- 40,000 a year, for a robotic mower used outdoors.
- Job: struck with a flat hand, it releases a sprung hatch in front of it and moves a magnet toward a sensor.
- Datum: its pivot, a 3 mm pin along x; y runs rearward, z up. Lugs leave 34.4 between them. It rocks 8°, rear end down.
- The chassis's flat top lies at z -6.
- It fills an opening in a domed cover (R1500, top at z 27): the part behind y 17.5 of an oval with half-axes of 76 along y and 57 along x, centred at y -25.5.
- Hatch: its rear face is at y -0.4, with a window 18 wide whose sill is at z 15. The bar under the window is 6 high and comes down from above when the hatch is shut.
- Spring: 9 across, at y 26.5, from the chassis top to z 23, about 8 N.
- Magnet 6 × 5 at y 37.5, over the sensor.

A hand must find and hit this without looking, so the whole end of the oval is the button, about 89 mm wide. It is a 2.8 mm shell in ASA, moulded in orange.

- Two arms, 3 mm thick, run forward under the cover to the pivot. Their toes rest on the chassis top and stop the spring.
- The hook stands 15.5 mm above the pivot, so 8° draws it back 15.5 × sin 8° = 2.2 mm. It bites 1.5 mm, and so lets go before the end of the stroke.
- The hook's face slopes at 70°, so that the hatch's bar pushes it aside when it is shut.
- The magnet sits in a peg that ends 5.9 mm above the chassis. Its rear edge lies 42 mm behind the pivot and lands at 42 × tan 8° = 5.9 mm, which ends the stroke.
- The gap behind the button is 2.6 mm against 0.8 in front, because its top edge moves rearward as it sinks.

CAD program (build123d, mm):

```python
"""Stop button. It rocks on a pin: its hook lets the hatch go, and its magnet comes down toward the sensor under the chassis top, which reads it at rest too.

The origin is the mower's, on the ground: the pivot, which is the brief's datum, lies here at y 21.5, z 223. The axes run the same way.
"""

import math
from build123d import *

DRAFT = 1
RIB_DRAFT = 0.6
WALL_DRAFT = 1.5
CONSOLE_Z, CONSOLE_TOP, CONSOLE_APEX, CONSOLE_R, CONSOLE_WALL = 217, 250, 50, 1500, 2.8
HATCH_END = 22
OVAL_Y, OVAL_A, OVAL_B = -4, 57, 76
BUTTON_Y, BUTTON_RIM, BUTTON_PIVOT, BUTTON_ARM_X, BUTTON_SWING = 39, 238.5, (21.5, 223), 15.5, 8
BUTTON_PEG_Y, HOOK_W, HOOK_T, HOOK_BITE, HOOK_H, HOOK_RAMP = 59, 16, 3.6, 1.5, 6.6, 70
BUTTON_SPRING_Y = 48
SPRING_SEAT_Z = 246
SMALL_MAGNET = (6, 5)
PIN_D = 3
SIDES = (1, -1)


def tan(degrees):
    return math.tan(math.radians(degrees))


def polar(r, degrees):
    return r * math.cos(math.radians(degrees)), r * math.sin(math.radians(degrees))


def section(*points):
    """A half section (r, z), to be revolved about z; a third number is the radius of that corner."""
    if any(len(point) > 2 for point in points):
        return Face(Plane.XZ * outline([(*point, 0)[:3] for point in points], 0))
    return Face(Wire.make_polygon([(r, 0, z) for r, z in points]))


def turned(*points):
    return Solid.revolve(section(*points), 360, Axis.Z)


def peg(d, z0, z1, draft=DRAFT, at=(0, 0)):
    """A round boss or core pin of diameter d at z0, which narrows by its draft toward z1."""
    return Pos(*at) * turned((0, z0), (d / 2, z0), (d / 2 - abs(z1 - z0) * tan(draft), z1), (0, z1))


def outline(points, z, grow=0):
    """A closed line round corners (x, y, radius) that run anticlockwise, grown by so much."""
    places, runs = [Vector(p[0], p[1], z) for p in points], []
    for k, here in enumerate(places):
        a, b = (here - places[k - 1]).normalized(), (places[(k + 1) % len(places)] - here).normalized()
        turn = math.atan2(a.cross(b).Z, a.dot(b))
        out = Vector(a.Y + b.Y, -a.X - b.X).normalized()
        corner = here + out * (grow / math.cos(turn / 2))
        r = max(points[k][2] + math.copysign(1, turn) * grow, 0.2) if points[k][2] else 0
        reach, sink = r * abs(math.tan(turn / 2)), math.copysign(r / math.cos(turn / 2) - r, turn)
        runs.append((corner - a * reach, corner - out * sink, corner + b * reach) if r else (corner,))
    edges = []
    for run, after in zip(runs, runs[1:] + runs[:1]):
        if len(run) > 1:
            edges.append(Edge.make_three_point_arc(*run))
        edges.append(Edge.make_line(run[-1], after[0]))
    return Wire(edges)


def across(points, x0, x1):
    """A side view (y, z) drawn out from x0 to x1."""
    return Solid.extrude(Face(Wire.make_polygon([(x0, y, z) for y, z in points])), (x1 - x0, 0, 0))


def cheek(points, x, t, z_root, draft=RIB_DRAFT):
    """A side view (y, z) as a wall at x, t thick at z_root and drafted away from there."""
    return Solid.make_loft([Wire.make_polygon([(x + side * (t / 2 - abs(z - z_root) * tan(draft)), y, z) for y, z in points]) for side in SIDES], ruled=True)


def cross_pin(d, axis, x0, x1):
    """A pin or its hole along x, at axis (y, z)."""
    return Solid.make_cylinder(d / 2, abs(x1 - x0), Plane((min(x0, x1), *axis), z_dir=(1, 0, 0)))


def under_console(depth):
    """The console's domed top as a solid, so much under its outer face."""
    r = CONSOLE_R - depth
    arc = Edge.make_three_point_arc(*((x, 0, z) for z, x in (polar(r, a) for a in (-5, 0, 5))))
    side = Face(Wire([arc, *Wire.make_polygon([arc @ 1, (arc @ 1) - Vector(0, 0, 90), (arc @ 0) - Vector(0, 0, 90), arc @ 0], close=False).edges()]))
    return Pos(0, CONSOLE_APEX, CONSOLE_TOP - CONSOLE_R) * Rot(-4, 0, 0) * Solid.revolve(side, 14, Axis.X)


def ellipse(grow, z0, z1, draft=0, shift=0):
    """A body on the console's oval, grown by so much at z0."""
    return Solid.make_loft([Wire([Edge.make_ellipse(OVAL_B + g, OVAL_A + g, Plane((0, OVAL_Y + shift, z), x_dir=(0, -1, 0), z_dir=(0, 0, 1)))])
                            for z, g in ((z0, grow), (z1, grow - abs(z1 - z0) * tan(draft)))], ruled=True)


HOOK_TIP = HATCH_END - 0.9 - HOOK_BITE
BUTTON_PEG_Z = CONSOLE_Z + (BUTTON_PEG_Y + 4.5 - BUTTON_PIVOT[0]) * tan(BUTTON_SWING)
BUTTON_ARM_BACK = [(BUTTON_PIVOT[0] + y, z) for y, z in ((9, BUTTON_RIM), (2, BUTTON_PIVOT[1] + 6), (-6.3, BUTTON_PIVOT[1] + 6))]


def spring_seat(y):
    """A flat and a cone under the console's top, for the upper end of a spring; the cone stands back a little, since it swings."""
    return [peg(10.2, SPRING_SEAT_Z + 2, SPRING_SEAT_Z, 5, (0, y)), peg(4.4, SPRING_SEAT_Z, SPRING_SEAT_Z - 4.5, 10, (0, y + 0.6))]


def magnet_seat(z, at, top):
    """The cores of a tube that takes a small magnet in its lower end."""
    d, h = SMALL_MAGNET
    return [peg(d + 0.2, z, z + h, RIB_DRAFT, at), peg(d - 0.6, z, top, 0.5, at)]


def form(depth):
    front = BUTTON_Y + 0.8 + depth
    return ellipse(-0.8 - depth, BUTTON_RIM, 255, WALL_DRAFT, -1.8) & across([(front, 230), (99, 230), (99, 260), (front + 0.6, 260)],
        -70, 70) & under_console(depth)
y, z = BUTTON_PIVOT
with BuildPart() as button:
    add(form(0))
    add(form(CONSOLE_WALL), mode=Mode.SUBTRACT)
    arm = [(y - 6, CONSOLE_Z), (y - 3, CONSOLE_Z), (y + 4, z - 3), (BUTTON_Y + 7, BUTTON_RIM), (BUTTON_Y + 7.4, 248.5),
           (BUTTON_Y + 2.5, 248.5), (BUTTON_Y + 2.5, BUTTON_RIM), *BUTTON_ARM_BACK]
    add([cheek(arm, side * BUTTON_ARM_X, 3, 248.5) for side in SIDES])
    crest = HOOK_TIP + (HOOK_H - 0.5) / tan(HOOK_RAMP)
    add(cheek([(HOOK_TIP, BUTTON_RIM), (BUTTON_Y + 2, BUTTON_RIM), (BUTTON_Y + 2, BUTTON_RIM + HOOK_T), (crest + 2, BUTTON_RIM + HOOK_T),
               (crest + 1.4, BUTTON_RIM + HOOK_H), (crest, BUTTON_RIM + HOOK_H), (HOOK_TIP, BUTTON_RIM + 0.5)], 0, HOOK_W, BUTTON_RIM))
    add([peg(9.4, 248.5, BUTTON_PEG_Z, 0.5, (0, BUTTON_PEG_Y)), *spring_seat(BUTTON_SPRING_Y)])
    add([*magnet_seat(BUTTON_PEG_Z, (0, BUTTON_PEG_Y), 246.5), cross_pin(PIN_D + 0.2, BUTTON_PIVOT, -30, 30)], mode=Mode.SUBTRACT)

result = button.part
```
